Last pinion in the drive of a small floor robot. It sits on the lower end of a vertical steel shaft and turns a crown gear on the horizontal wheel axle, 2:1 down.

Heights in mm from the floor: axle axis 13, top of the axle's collar 15.2, end of the shaft 17, underside of the shaft's bearing 21.3. The shaft's end has straight knurls, 1.8 over the crests. The crown has 20 teeth of module 0.5, 20 degrees, which meet the pinion between z 17.75 and 19. Their roots lie 3.3 from the shaft's axis.

Torque is 8 mN m, 19 at stall, at 330 rpm, with grease. Nothing else holds the pinion on the shaft. Yearly need: 200,000.

The ratio asks for 10 teeth. So few teeth have thin roots, so I shift the profile outwards by 0.3 of the module. The tip radius becomes 3.15 mm, which leaves 0.15 mm to the crown's roots.

Acetal runs well in light grease and moulds accurately. At stall the tooth force is 19 / 2.5 = 7.6 N.

The pinion is 5 mm long, from z 16 to 21. That covers the whole mesh and stays 0.8 mm above the collar and 0.3 mm below the bearing. The bore is 1.7 mm, 0.1 less than the knurls, and leaves nearly 1.2 mm of plastic under the teeth to carry the press fit.

The bore is blind, with a 1 mm floor. The floor stops the shaft at the right depth, and the gate sits in its middle, so no knit line weakens the stretched hub.

The part in build123d (millimetres):

```python
"""Turret pinion. Here z = 0 is its underside, 16 mm above the floor."""

from functools import cache
from math import acos, cos, degrees, pi, radians, sin, tan
from build123d import *

DRAFT = 1
MODULE, PRESSURE_ANGLE, SHIFT, THINNING = 0.5, 20, 0.3, 0.04
PINION_TEETH = 10
ACETAL_PRESS = 0.1
CLOSED_END = 1  # a pressed hub's bore is blind: its floor is the stop, and takes a central gate that leaves no knit line
SHAFT_KNURL_D = 1.8  # passes through the shaft's bearing
TURRET_PINION_L = 5
UP = Align.CENTER, Align.CENTER, Align.MIN


def polar(r, angle):
    return r * cos(radians(angle)), r * sin(radians(angle))


def post(places, root, tip, d, draft=DRAFT, mode=Mode.ADD):
    """Round bosses, or the holes of core pins; d is the diameter at the tip."""
    height = abs(tip - root)
    with Locations(*[Location((x, y, root), (0 if tip > root else 180, 0, 0)) for x, y in places]):
        if draft:
            Cone(d / 2 + height * tan(radians(draft)), d / 2, height, align=UP, mode=mode)
        else:
            Cylinder(d / 2, height, align=UP, mode=mode)


def bore(places, root, tip, d, lead=0.3):
    """Parallel holes with a lead-in at their mouth."""
    post(places, root, tip, d, 0, Mode.SUBTRACT)
    if lead:
        post(places, root, root + (lead if tip > root else -lead), d, 45, Mode.SUBTRACT)


def involute(angle):
    return tan(angle) - angle


def half_tooth(teeth, shift, r):
    """Half the angle that an involute tooth takes up at radius r."""
    alpha, pitch_r = radians(PRESSURE_ANGLE), MODULE * teeth / 2
    return (pi / 2 + 2 * shift * tan(alpha) - THINNING / MODULE) / teeth + involute(alpha) - involute(acos(min(pitch_r * cos(alpha) / r, 1)))


def gear_outline(teeth, shift):
    """Involute spur teeth, the first on +x."""
    pitch_r = MODULE * teeth / 2
    tip_r, root_r = pitch_r + MODULE * (1 + shift), pitch_r - MODULE * (1.25 - shift)
    foot_r = max(pitch_r * cos(radians(PRESSURE_ANGLE)), root_r)
    with BuildSketch() as gear:
        with BuildLine():
            for k in range(teeth):
                at = lambda r, side, n=k: polar(r, 360 * n / teeth + side * degrees(half_tooth(teeth, shift, r)))
                for side in (-1, 1):
                    ThreePointArc(at(foot_r, side), at((foot_r + tip_r) / 2, side), at(tip_r, side))
                    if foot_r > root_r:
                        Line(at(root_r, side), at(foot_r, side))
                Line(at(tip_r, -1), at(tip_r, 1))
                Line(at(root_r, 1), at(root_r, -1, k + 1))
        make_face()
    return gear.sketch


@cache
def make_turret_pinion():
    with BuildPart() as pinion:
        extrude(gear_outline(PINION_TEETH, SHIFT), TURRET_PINION_L)
        bore([(0, 0)], TURRET_PINION_L, CLOSED_END, SHAFT_KNURL_D - ACETAL_PRESS)
    return pinion.part


result = make_turret_pinion()
```
